Each toy excavator's bucket hangs and curls on two of these pins, so 400,000 are needed a year. From the outer face of the first ear, where the pin enters, it passes a zinc ear 2 mm thick, a 12.6 mm gap that holds a plastic arm or link turning on it, and a second such ear (at the link the ears are 1.7 mm thick and the gap is 12.9 mm); the ears' holes are 2.45 mm and the turning part's hole is 2.62 mm. It carries up to 90 N across its axis, works in damp sand, and must neither creep out nor offer a child a sharp end.

A plain headed pin can be pressed home in one stroke and needs no clip. At this quantity it is cold-headed from wire, without chips.

The shank is 2.5 mm: 0.05 mm tight in the ears and 0.12 mm loose in the part that turns. A plain shank would have only that 0.05 mm to hold it, and would already have stretched the first ear's hole on its way through. A straight knurl rolled under the head therefore bites into the first ear and stops the pin from turning or creeping. Its 24 ridges measure 2.6 mm across, 0.15 mm more than the drilled hole and 0.1 mm more than the shank; the grooves between them, 2.4 mm across, give the metal for the ridges. The knurl is 1.5 mm long from the head, so it stays inside even the 1.7 mm ear and clear of the plastic.

Strength is ample. Even with all 90 N at mid-span between the ears' centres, bending gives 90 × 14.6 / 4 / 1.53 = 214 MPa, and the drawn C10C steel wire yields at about 300 MPa.

The shank is 17 mm long for at most 16.6 mm over the ears, so the second ear is filled. A 0.3 mm chamfer leads the tip in and leaves it blunt. The head, 4.2 mm across and 1 mm high with a rounded edge, sets the depth. Nickel plating resists rust.

CAD program (build123d, mm):

```python
"""Bucket pin. The head's underside lies at z = 0 and the shank points down, with a straight knurl under the head."""

import math
from build123d import *

KNURLED_PIN = 2.5


def course(corners, closed=True):
    """Straight lines through corners (x, y) or (x, y, radius)."""
    points, edges, ends = [Vector(*c[:2]) for c in corners], [], []
    for k, (corner, p) in enumerate(zip(corners, points)):
        if len(corner) > 2 and corner[2]:
            u, v = (points[k - 1] - p).normalized(), (points[(k + 1) % len(points)] - p).normalized()
            half = math.radians(u.get_angle(v)) / 2
            run, rise = corner[2] / math.tan(half), corner[2] / math.sin(half) - corner[2]
            ends.append((p + u * run, p + (u + v).normalized() * rise, p + v * run))
        else:
            ends.append((p,))
    for k, end in enumerate(ends):
        if len(end) > 1:
            edges.append(Edge.make_three_point_arc(*end))
        if closed or k + 1 < len(ends):
            edges.append(Edge.make_line(end[-1], ends[(k + 1) % len(ends)][0]))
    return Wire(edges)


def polygon(corners):
    return Face(course(corners))


def turned(profile, axis=Axis.Z):
    """A body of revolution from corners (r, z), or (x, r) about X."""
    return Solid.revolve(Plane.XZ.location * polygon(profile), 360, axis)


BUCKET_PIN_SIZE = (4.2, 1, 17)  # head, its height, shank
KNURL = (2.6, 2.4, 1.5, 24)  # over the ridges, in the grooves, length, number of ridges; it ends inside the thinner ear

head, height, length = BUCKET_PIN_SIZE
r = KNURLED_PIN / 2
ridge, groove, knurled, ridges = KNURL
core = groove / 2 - 0.2  # lies wholly inside the knurl
corners = [((ridge, groove)[k % 2] / 2, math.pi * k / ridges) for k in range(2 * ridges)]
knurl = polygon([(reach * math.cos(angle), reach * math.sin(angle)) for reach, angle in corners])
with BuildPart() as pin:
    add(turned([(0, -length), (r - 0.3, -length), (r, 0.3 - length), (r, -knurled), (core, -knurled), (core, 0), (head / 2, 0), (head / 2, height, 0.5), (0, height)]))
    add(Solid.extrude(Pos(0, 0, -knurled) * knurl, (0, 0, knurled)))

result = pin.part
```
